The right-hand middle rotor of a hexacopter sits on an arm that folds 55° clockwise, toward the tail. All sizes are from its pivot axis, with x toward the motor, seen from above.

Requirements:
- lie between two decks 5.05 mm apart and turn on a 4.4 mm pin;
- carry a motor at x = 106 mm, fixed from below by M2 screws at crossed spacings of 16 and 12 mm or M3 on a 16 mm circle;
- be clamped by a fixed M2.5 screw at radius 18.5 mm, which moves relative to the arm from 94° (open) to 149° (folded), and stop at both ends;
- pass a 4.8 mm screw head at radius 25.7 mm, from 120° to 175°;
- when folded, clear the next arm, whose shoulder reaches (54, −6);
- take 4 N upward at the motor with at most 2° of tilt.

1,500 a year, cheap to replace.

A lever of 106 mm puts 4 × 106 = 424 N·mm on the root. I keep the full 5 mm of thickness from the pivot to x = 73 mm; in 3 mm plate the same section would bend 4.6 times as much. Routed phenolic laminate makes a spare arm cheap. Its tilt is estimated at 1.6°, still to be tested.

Beyond 73 mm a recess from below leaves a 1.5 mm web and rim, since bending is small there, and hides the motor screws' heads. The two windows between it and the root open out at 45° under a 1.5 mm wall.

The edge facing the tail is hollow and passes the next arm's shoulder with about 11 mm to spare. A straight edge from hub to motor pad would strike it.

The root's radius of 22.1 mm clears the screw head by 1.2 mm. The clamp slot is 2.9 mm wide, and its ends stop the fold.

The part in FreeCAD (millimetres):

```python
"""Middle arm right."""

import math
import FreeCAD as App
import Part
from FreeCAD import Vector

ARM_T = 5
THREAD = 2.5
SCREW_WIDE = 2.9  # where a screw must find a thread in another plate
M3_CLOSE = 3.1  # motor holes
M2_FREE = 2.2
ROUND = "round"
WEB_T = 1.5  # under the motor, and the wall of each window, below which it opens out at 45 degrees
RIM_W = 1.5  # round the motor pad
PAD_R = 12.5
PAD_BORE = 8
MOTOR_LONG, MOTOR_SHORT = 16, 12  # M2 screw spacings of 1806 and 2204 motors
MOTOR_PCD = 16  # M3 holes between the slots
LOCK_R = 18.5  # pivot to lock screw
LOCK_RIM = 3.6  # slot's centre line to the edge of the root
HUB_R = 5
PIVOT_BORE, PIVOT_LEAD = 4.5, 0.3  # chamfered below
TIP_R = 0.8  # the points of the windows take a 1.5 mm cutter
POCKET_R = 3.5


def polar(r, angle, about=(0, 0)):
    return about[0] + r * math.cos(math.radians(angle)), about[1] + r * math.sin(math.radians(angle))


MID_ARM = dict(
    length=106,
    lock=94,
    fold=55,
    slots=16,
    hollow_edge=[(36, 9.8, 40), (84, -2.7, 120)],
    back_edge=[(88, 12, 110), (27, 28.3, 45), (3, 26, 6)],
    pocket_from=73,
    root_window=[(-5.5, 2, 1.5), (-2.5, 5.3, 2), (3, 5.3, 1.5), (3, 14.7, 1.5), (-7.5, 14.7, 12), (-13, 7.5, 1.5)],
    windows=[
        [(74.4, 9.6, TIP_R, ROUND), (77, 3.7, 1.5), (91.5, -0.2, TIP_R, ROUND), (83, 7.3, 35)],
        [(53.4, 15.3, TIP_R, ROUND), (55.8, 9.2, 1.5), (70.3, 6, TIP_R, ROUND), (64, 13.3, 25)],
        [(38, 13.3, TIP_R, ROUND), (49.2, 11.8, TIP_R, ROUND), (47.5, 18.2, 4), (38.3, 20.5, 2)],
    ],
)


def outward(way):
    return Vector(way.y, -way.x, 0)


def tangent_arc(start, way, end):
    """An arc that leaves start in the unit direction way."""
    chord = end - start
    lean = way + chord * (1 / chord.Length)
    middle = start + lean * (chord.Length / lean.Length ** 2)
    return Part.Arc(start, middle, end).toShape()


def outline(nodes, grow=0):
    """A face of straight lines and tangent arcs through a list of corners and circles, grown all round."""
    centres = [Vector(n[0], n[1], 0) for n in nodes]
    radii = [n[2] if ROUND in n else 0 for n in nodes]
    runs = []  # the straight from each node to the next: start, end, direction
    for a, b, ra, rb in zip(centres, centres[1:] + centres[:1], radii, radii[1:] + radii[:1]):
        lean = math.asin(max(-1, min(1, round((ra - rb) / (b - a).Length, 12))))
        way = App.Rotation(Vector(0, 0, 1), math.degrees(lean)).multVec((b - a).normalize())
        out = outward(way)
        runs.append((a + out * ra, b + out * rb, way))
    bends = []  # the arc at each node: start, end, direction at the start
    for node, (_, arrive, way_in), (leave, _, way_out) in zip(nodes, runs[-1:] + runs, runs):
        back = 0 if ROUND in node else node[2] * math.tan(way_in.getAngle(way_out) / 2)
        start = arrive - way_in * back + outward(way_in) * grow
        end = leave + way_out * back + outward(way_out) * grow
        bends.append((start, end, way_in))
    edges = []
    for node, (start, end, way), (onward, _, way_on) in zip(nodes, bends, bends[1:] + bends[:1]):
        if (onward - end).dot(way_on) < -1e-5:
            raise ValueError(f"the radii after {node} overlap")
        if (end - start).Length > 1e-5:
            edges.append(tangent_arc(start, way, end))
        if (onward - end).Length > 1e-5:
            edges.append(Part.LineSegment(end, onward).toShape())
    return Part.Face(Part.Wire(edges))


def arm_outline(arm, grow=0):
    slot_end = polar(LOCK_R, arm["lock"] + arm["fold"])
    return outline([(0, 0, HUB_R, ROUND), *arm["hollow_edge"], (arm["length"], 0, PAD_R, ROUND), *arm["back_edge"],
                    (0, 0, LOCK_R + LOCK_RIM, ROUND), (*slot_end, LOCK_RIM, ROUND)], grow)


def arm_pocket(arm):
    """The recess under the tip, where the arm bends least. It sinks the heads of the motor's screws."""
    depth = ARM_T - WEB_T
    start = arm["pocket_from"]
    tip = Part.makeBox(arm["length"], 100, depth, Vector(start, -50, 0))
    pocket = arm_outline(arm, -RIM_W).extrude(Vector(0, 0, depth)).common(tip).Solids[0]
    corners = [e for e in pocket.Edges if abs(e.CenterOfMass.x - start) < 1e-3 and e.BoundBox.ZLength > depth / 2]
    return pocket.makeFillet(POCKET_R, corners)


def window_relief(window):
    """The flare of a window towards the underside."""
    depth = ARM_T - WEB_T
    below = outline(window, depth).OuterWire
    above = outline(window).OuterWire.translated(Vector(0, 0, depth))
    return Part.makeLoft([below, above], True, True)


def motor_cross(arm):
    centre = (arm["length"], 0)
    cross = [Part.Face(Part.Wire(Part.makeCircle(PAD_BORE / 2, Vector(*centre, 0))))]
    for spacing, angle in ((MOTOR_LONG, arm["slots"]), (MOTOR_SHORT, arm["slots"] + 90)):
        ends = [polar(spacing / 2, angle + turn, centre) for turn in (0, 180)]
        cross.append(outline([(*end, M2_FREE / 2, ROUND) for end in ends]))
    return cross


def motor_holes(arm):
    return [polar(MOTOR_PCD / 2, arm["slots"] + 45 + 90 * k, (arm["length"], 0)) for k in range(4)]


def lock_slot(arm):
    """Its two ends are the stops of the fold."""
    short = math.degrees((SCREW_WIDE - THREAD - 0.1) / 2 / LOCK_R)  # the slot is wide for the screw, but no longer than its travel
    first = arm["lock"] + short
    last = arm["lock"] + arm["fold"] - short
    middle = (first + last) / 2
    half = SCREW_WIDE / 2

    def point(r, angle, about=(0, 0)):
        return Vector(*polar(r, angle, about), 0)

    outer = [point(LOCK_R + half, angle) for angle in (first, middle, last)]
    inner = [point(LOCK_R - half, angle) for angle in (last, middle, first)]
    first_end = point(half, first - 90, polar(LOCK_R, first))
    last_end = point(half, last + 90, polar(LOCK_R, last))
    arcs = [
        Part.Arc(*outer),
        Part.Arc(outer[2], last_end, inner[0]),
        Part.Arc(*inner),
        Part.Arc(inner[2], first_end, outer[0]),
    ]
    return Part.Face(Part.Wire([arc.toShape() for arc in arcs]))


arm = MID_ARM
other_hand = False

piece = arm_outline(arm).extrude(Vector(0, 0, ARM_T))
piece = piece.cut(arm_pocket(arm))
for window in arm["windows"][1:]:  # the outermost lies in the recess
    piece = piece.cut(window_relief(window))
for opening in (*map(outline, (*arm["windows"], arm["root_window"])), *motor_cross(arm), lock_slot(arm)):
    piece = piece.cut(opening.extrude(Vector(0, 0, ARM_T)))
for x, y in motor_holes(arm):
    piece = piece.cut(Part.makeCylinder(M3_CLOSE / 2, ARM_T, Vector(x, y, 0)))
piece = piece.cut(Part.makeCylinder(PIVOT_BORE / 2, ARM_T))
piece = piece.cut(Part.makeCone(PIVOT_BORE / 2 + PIVOT_LEAD, PIVOT_BORE / 2, PIVOT_LEAD))
piece = piece.removeSplitter()
if other_hand:
    piece = piece.mirror(Vector(0, 0, 0), Vector(0, 1, 0))

result = piece
Part.show(result)
```
